- Gives the pivot pin of a lift arm enough thread to hold in.
- The arm is 304 stainless plate, 4.76 thick, with an M6 hole. The pin's shoulder seats on the plate's inner face.
- From that shoulder the pin reaches 8.7 outward; its first 1.6 is an undercut without thread.
- The pin is also turned from its threaded end, with a 3 mm hexagon key, so that end has to stay open.
- It sits on the arm's outer face and moves with it, in sewage.
- Quantity: two per machine, 120 a year.

In the plate alone the pin would have 4.76 − 1.6 = 3.2 mm of thread, about half its diameter. A ring 4 mm thick brings plate and boss to 8.76, so the pin engages over 7.1 mm and its end still lies just inside.

The boss is turned from 304 bar, the arm's own steel, so it can be welded on and resists the sewage equally. Its M6 thread continues the plate's and has to run in line with it.

It is 19 across, which leaves 6.5 mm of metal between the thread and the weld at the rim. The bore goes right through for the hexagon key. A 0.6 chamfer breaks the outer edge.

The part in build123d (millimetres):

```python
"""Arm boss. Thickens the outer arm for the middle pin's thread."""

from build123d import *

BOSS_D, BOSS_T = 19, 4


def outline(points, plane=Plane.XY):
    with BuildSketch(plane) as sketch:
        Polygon(*points, align=None)
    face = sketch.sketch.face()
    return face if face.normal_at().dot(plane.z_dir) > 0 else -face


def turned(*corners):
    """Half section through (diameter, z) corners; a third number chamfers that corner."""
    points = []
    for k, (d, z, *size) in enumerate(corners):
        here = Vector(d / 2, z)
        beside = [Vector(c[0] / 2, c[1]) for c in (corners[k - 1], corners[(k + 1) % len(corners)])]
        points += [here + (other - here).normalized() * size[0] for other in beside] if size else [here]
    return outline([(p.X, p.Y) for p in points], Plane.XZ)


with BuildPart() as boss:
    revolve(turned((6, 0), (BOSS_D, 0), (BOSS_D, BOSS_T, 0.6), (6, BOSS_T)), Axis.Z)

result = boss.part
```
